Water drawn through a chamber has to rock this piece, and its blows drive a pool cleaner. Datum: the 6 mm shaft's axis (x), at the chamber's middle, in mm.

- The chamber is 62.2 (x) by 103 (y) at its mouth, 46 below the shaft, and 61.2 by 102 at shaft height.
- Water rises through it at 8 kPa of suction. One side must shut while the other passes a 20 mm piece.
- It rocks through at least 32 degrees in all, wall to wall, 500 cycles a minute.
- Two loose seals, 13 wide and 3.3 thick, close the gaps to the side walls. They will be moulded to this piece's shape.
- A thrust face stands at x = -30.35.
- At +x it passes a 25.2 hole and ends at x = 34.6 in twelve saw teeth, 1.8 high, between radii 9.3 and 12.1. The driving flank takes 11.5 degrees of each pitch, and pushes a gear train round right-handed about +x.
- Sand, chlorine. 30,000 a year.

A crescent hung under the shaft, convex upward, shuts one side with one tip while the other opens. Its arc has a 35.5 mm radius about a point 51 mm below the shaft, and it strikes the walls at 18 degrees each way, 36 in all. The open side then leaves 27 mm.

A thousand blows a minute call for a tough plastic, so it is injection moulded in copolyester. The arc is 9 mm thick and 56 mm wide, about 3 mm short of each side wall, so grit doesn't wedge it. A slot in each side, 13 mm deep, holds a loose seal that covers that gap. Below the slots the arc is cored into cells.

The hub is 11.6 mm across and tied to the crescent by a web and a rib. The teeth need a larger radius, so at +x a separate 25 mm tube surrounds the hub and carries them. The mould parts at the middle plane. The bore is too long to core straight, so it is drilled to 6.2 mm.

CAD program (CadQuery, mm):

```python
"""Oscillator. A translucent crescent on a hub, with a slot for a seal in each side and face teeth on the right.

Built about z, which is the brief's x along the shaft, so the right is +z here; +x hangs down, and y is the brief's y.
"""

import math
import cadquery as cq

LEAST_DRAFT = 0.55
BORE_D = 6.2
CHAMBER_Y = 51.5
STACK_X = (-30.35, 100.55)
OSC_HALF_WIDTH, OSC_DROP, OSC_RADIUS, OSC_HALF_THICK, SLOT_HALF, SWING = 28, 51, 35.5, 4.5, 1.9, 18
HUB_D = 11.6
CROWN_D = 25
CROWN_BORE = 17.8
OSC_CELLS, OSC_WEB, CELL_RIB_ANGLE = 5, 2.4, 4.5  # coring under the seals
HUB_WEB = [(-6, -10.8), (22.7, -27), (19.7, -20), (12.7, 0), (19.7, 20), (22.7, 27), (-6, 10.8)]  # ties the hub to the crescent
STRIKE_Y = CHAMBER_Y - 0.2
OSC_ANGLE = SWING + math.degrees(math.asin((STRIKE_Y - OSC_HALF_THICK - OSC_DROP * math.sin(math.radians(SWING))) / OSC_RADIUS))
SEAL_WIDTH = 13
RATCHET_X = 34.6
RATCHET_TEETH = 12
RATCHET_RISE = 1.8
DRIVE_FLANK, TOOTH_CREST, TOOTH_GAP, TOOTH_RING = 11.5, 1.8, 2, (9.3, 12.1)  # degrees of a face tooth's pitch, the rest being its ramp; its radii
LEAD_IN = 0.4
HUB_LEFT_END = STACK_X[0] + 0.05


def tan(degrees):
    return math.tan(math.radians(degrees))


def polar(radius, degrees):
    return radius * math.cos(math.radians(degrees)), radius * math.sin(math.radians(degrees))


def peg(diameter, z0, z1, draft=0.0):
    """A round boss or core pin from z0 to z1, narrowing by the draft."""
    height, base, way = abs(z1 - z0), cq.Vector(0, 0, z0), cq.Vector(0, 0, math.copysign(1, z1 - z0))
    if draft:
        return cq.Solid.makeCone(diameter / 2, diameter / 2 - height * tan(draft), height, base, way)
    return cq.Solid.makeCylinder(diameter / 2, height, base, way)


def crescent(half_thick, start, end, z):
    """An arc band with round ends about the crescent's centre; angles count from its crown."""
    def point(radius, angle):
        x, y = polar(radius, 180 - angle)
        return OSC_DROP + x, y

    def tip(angle, way):
        x, y = point(OSC_RADIUS, angle)
        dx, dy = polar(way * half_thick, 90 - angle)
        return x + dx, y + dy

    outer, inner, middle = OSC_RADIUS + half_thick, OSC_RADIUS - half_thick, (start + end) / 2
    return (
        cq.Workplane("XY", origin=(0, 0, z))
        .moveTo(*point(outer, start))
        .threePointArc(point(outer, middle), point(outer, end))
        .threePointArc(tip(end, 1), point(inner, end))
        .threePointArc(point(inner, middle), point(inner, start))
        .threePointArc(tip(start, -1), point(outer, start))
        .close()
        .val()
    )


def band(half_thick, start, end, z0, z1):
    """The crescent extruded from z0 to z1 with the mould's draft."""
    return cq.Solid.makeLoft([crescent(half_thick, start, end, z0), crescent(half_thick - abs(z1 - z0) * tan(0.7), start, end, z1)], True)


STEP = 360 / RATCHET_TEETH
TOOTH_HALF = (STEP - TOOTH_GAP) / 2


def face_tooth():
    """A saw tooth standing on z = 0. The steep flank leads, and slopes enough to slip if the train is blocked."""
    crest = TOOTH_HALF - DRIVE_FLANK
    flank = [(-TOOTH_HALF, -0.5), (TOOTH_HALF, -0.5), (TOOTH_HALF, 0), (crest, RATCHET_RISE), (crest - TOOTH_CREST, RATCHET_RISE), (-TOOTH_HALF, 0)]  # angle, height
    sections = [
        cq.Wire.makePolygon([cq.Vector(r, r * tan(angle), z) for angle, z in flank], close=True)
        for r in (TOOTH_RING[0] - 1, TOOTH_RING[1] + 1)
    ]
    ring = cq.Workplane("XY", origin=(0, 0, -1)).circle(TOOTH_RING[1]).circle(TOOTH_RING[0]).extrude(RATCHET_RISE + 2)
    return cq.Workplane(obj=cq.Solid.makeLoft(sections, True)).intersect(ring)


slot_floor, cell = OSC_HALF_WIDTH - SEAL_WIDTH, 2 * OSC_ANGLE / OSC_CELLS

# crescent and crown
oscillator = (
    cq.Workplane(obj=band(OSC_HALF_THICK, -OSC_ANGLE, OSC_ANGLE, 0, OSC_HALF_WIDTH))
    .union(band(OSC_HALF_THICK, -OSC_ANGLE, OSC_ANGLE, 0, -OSC_HALF_WIDTH))
    .union(peg(CROWN_D, OSC_WEB / 2, RATCHET_X, LEAST_DRAFT))
    .cut(peg(CROWN_BORE, OSC_WEB / 2, RATCHET_X, -LEAST_DRAFT))
)

# web, hub and rib
rib_start, rib_end = HUB_D / 2 - 1.5, OSC_DROP - OSC_RADIUS - OSC_HALF_THICK + 1.2
web = (
    cq.Workplane("XY").polyline(HUB_WEB).close().extrude(OSC_WEB / 2, both=True)
    .union(cq.Workplane("XY").circle(CROWN_D / 2).extrude(OSC_WEB / 2, both=True))
)
rib = (
    cq.Workplane("XY")
    .center((rib_start + rib_end) / 2, 0)
    .rect(rib_end - rib_start, OSC_WEB)
    .extrude(OSC_HALF_WIDTH, both=True, taper=LEAST_DRAFT)
)
oscillator = (
    oscillator.union(web)
    .union(peg(HUB_D, 0, HUB_LEFT_END, LEAST_DRAFT))
    .union(peg(HUB_D, 0, RATCHET_X, LEAST_DRAFT))
    .union(rib)
)

# seal slots, and the cells under them
for side in (1, -1):
    oscillator = oscillator.cut(band(SLOT_HALF + 0.1, -OSC_ANGLE, OSC_ANGLE, side * OSC_HALF_WIDTH, side * slot_floor))
    for k in range(OSC_CELLS):
        start = k * cell - OSC_ANGLE + CELL_RIB_ANGLE * (k > 0)
        end = (k + 1) * cell - OSC_ANGLE - CELL_RIB_ANGLE * (k < OSC_CELLS - 1)
        oscillator = oscillator.cut(band(SLOT_HALF - 0.1, start, end, side * slot_floor, side * OSC_WEB / 2))

# face teeth
tooth = face_tooth().translate((0, 0, RATCHET_X))
for k in range(RATCHET_TEETH):
    oscillator = oscillator.union(tooth.rotate((0, 0, 0), (0, 0, 1), k * STEP))

# bore, with a chamfer at its lower mouth
oscillator = (
    oscillator.cut(peg(BORE_D, HUB_LEFT_END, RATCHET_X + RATCHET_RISE + 1))
    .cut(peg(BORE_D + 2 * LEAD_IN, HUB_LEFT_END, HUB_LEFT_END + 2 * LEAD_IN, 45))
)

result = oscillator
```
